A 14 mm earthed steel rod moves the blades of a three-pole switch, and this part links it to one pole's live blades. Datum: the rod's axis, midway between the two blades. The blades are 5 mm apart on the inside. A 5.9 mm rivet through both lies parallel to the rod at (12.9, −37.4) mm.

The poles stand at 62 mm pitch along the rod, and the rod must be covered all the way between them. Springs press the blades together; they must be free to close in by 0.3 mm each as they wear. The link carries about 175 N along the line from rod to rivet, with sharp blows at each switching and arcs nearby. Yearly need: 3,600.

Link and insulator are one piece, injection moulded in flame-retardant PBT with 30% glass.

The sleeve is 61.7 mm long, so neighbouring segments meet with 0.3 mm of play at the 62 mm pitch. Its bore is 14.2 mm in the middle and opens to 14.8 at the ends, while the outside tapers from 19.6 to 18.8. Both tapers let the tool, parted through the web, draw off each way. The wall is 2 mm at its thinnest.

The web is 16 mm wide and 3.6 mm thick and runs between the blades without touching them. Round the rivet it thickens to a 4.4 mm boss, which leaves each blade its 0.3 mm of wear.

Beside the 6.2 mm rivet hole the web carries 175 / (9.8 × 3.6) = 5 MPa. That low figure leaves a wide margin for blows.

The part in build123d (millimetres):

```python
"""Rotor segment. A sleeve on the bail with a web that is riveted between the two blades of a pole; its boss lets them close in as they wear."""

from math import cos, radians, sin
from build123d import *

COPPER = 5
PITCH = 62
BLADE_LINK = 32
BLADE_HOLE = 6
BLADE_FOLLOW = 0.3
PLAY = 0.3
BAIL_D = 14
BAIL_R = 42
BAIL_OFF = 108
BAIL_SWING = 45
UP = (Align.CENTER, Align.CENTER, Align.MIN)


def polar(r, angle):
    return r * cos(radians(angle)), r * sin(radians(angle))


eye = Vector(BLADE_LINK, 0) - polar(BAIL_R, BAIL_OFF - BAIL_SWING)
half = (PITCH - PLAY) / 2
with BuildPart() as segment:
    with BuildSketch():
        SlotCenterPoint(eye / 2, eye, 16)
    extrude(amount=1.8)
    with Locations(eye):
        Cylinder(6, COPPER / 2 - BLADE_FOLLOW, align=UP)
        Hole(BLADE_HOLE / 2 + 0.1)
    Cone(9.8, 9.4, half, align=UP)
    Cone(BAIL_D / 2 + 0.1, BAIL_D / 2 + 0.4, half, align=UP, mode=Mode.SUBTRACT)
    mirror(about=Plane.XY)

result = segment.part
```
